On top of a robot's forearm sits a small box with the gripper's air valve. This is its base, which holds the valve and gives the sheet-metal hood something to screw to.

From the middle of the box: the forearm has four M5 threads at 55 mm to each side and 50 mm ahead and behind. Hoses and cables come up 50 mm behind the middle, through a grommet made for a 30 mm hole. The valve weighs 220 g and has two clearance holes for M4, 42 mm to each side and 42 mm ahead.

The hood is 147 mm square inside, and its four folded walls are not joined at the corners. Its M3 screws enter level from front and rear, 62 mm to each side and 6 mm above the forearm. People will grab the box when they climb about, and every gram out here loads the arm. 300 a year.

The hood's screws come in from the side, so the base needs an edge thick enough to thread. A plate of 10 mm does that: an M3 thread at 6 mm height keeps 2.5 mm of metal above it. Thin sheet would need folded flanges and nuts for the same job.

In 6061 the finished plate weighs about 0.56 kg, a third of steel. Its edges are milled to 146.8 mm square, +0/-0.1, which leaves 0.1 mm each side under the hood, so a hand pulling at the box presses the hood on the plate and not only on four small screws.

Four 5.5 mm holes take the screws into the forearm, two M4 threads hold the valve, and the 30 mm hole takes the grommet. The laser cuts that large hole to size, and the outline 1 mm too large all round. In 10 mm aluminium its edge strays by some tenths and leans, which is more than the gap under the hood, so a milling cutter finishes the outline. Where a bend of the hood is a little out, its wall springs over the plate. The small holes, plain and tapped, are made in a jig, and anodising finishes it.

CAD program (FreeCAD, mm):

```python
"""Box floor."""

import FreeCAD as App
import Part
from FreeCAD import Vector
from math import radians, tan

BOX = 150
BOX_T = 1.5
WAYS = {"+Y": Vector(0, 1, 0), "-Y": Vector(0, -1, 0), "+Z": Vector(0, 0, 1)}
PITCH = {3: 0.5, 4: 0.7, 5: 0.8, 6: 1, 8: 1.25, 10: 1.5, 12: 1.75, 16: 2}
CLEAR = {3: 3.4, 4: 4.5, 5: 5.5, 6: 6.6, 8: 9, 10: 11, 12: 13.5, 16: 18}


def on(way, level, points):
    """Places on the face that looks along way at that level; points are the other two coordinates."""
    k = "XYZ".index(way[1])
    turn = App.Rotation(Vector(0, 0, 1), WAYS[way])
    return [App.Placement(Vector(*p[:k], level, *p[k:]), turn) for p in points]


def corners(a, b, centre=(0, 0)):
    return [(centre[0] + i * a, centre[1] + j * b) for i in (-1, 1) for j in (-1, 1)]


def drilled(places, d, depth):
    r = d / 2
    taken = spin([(0, 0), (r, 0), (r, -depth), (0, -depth - r * tan(radians(20)))])
    return [taken.transformed(place.toMatrix()) for place in places]


def tapped(places, d, depth):
    pitch = PITCH[d]
    hole = depth + 2.5 * pitch
    r = d / 2
    core = r - pitch / 2
    taken = spin([(0, 0), (r, 0), (r, -depth), (core, -depth), (core, -hole),
                  (0, -hole - core * tan(radians(20)))])
    return [taken.transformed(place.toMatrix()) for place in places]


def spin(points):
    """Revolves corners (radius, z) about Z."""
    profile = Part.makePolygon([Vector(r, 0, z) for r, z in [*points, points[0]]])
    return Part.Face(profile).revolve(Vector(0, 0, 0), Vector(0, 0, 1), 360)


BOX_SCREWS, BOX_WAY = corners(55, 50), (0, -50)
BOX_FLOOR = BOX - 2 * BOX_T - 0.2
BOX_FLOOR_T = 10
VALVE_SCREWS = [(-42, 42), (42, 42)]
HOOD_SCREWS = [(-62, 6), (62, 6)]
BOX_FLOOR_CUTS = [
    *drilled(on("+Z", BOX_FLOOR_T, BOX_SCREWS), CLEAR[5], 11),
    *tapped(on("+Z", BOX_FLOOR_T, VALVE_SCREWS), 4, 12),
    *tapped(on("+Y", BOX_FLOOR / 2, HOOD_SCREWS) + on("-Y", -BOX_FLOOR / 2, HOOD_SCREWS), 3, 8),
]

floor = Part.makeBox(BOX_FLOOR, BOX_FLOOR, BOX_FLOOR_T, Vector(-BOX_FLOOR / 2, -BOX_FLOOR / 2, 0))
upright = [e for e in floor.Edges if abs(e.Vertexes[0].Z - e.Vertexes[1].Z) > 1]
floor = floor.makeFillet(2, upright)
floor = floor.cut(Part.makeCylinder(30 / 2, BOX_FLOOR_T, Vector(*BOX_WAY, 0)))
floor = floor.cut(BOX_FLOOR_CUTS)

result = floor
Part.show(result)
```
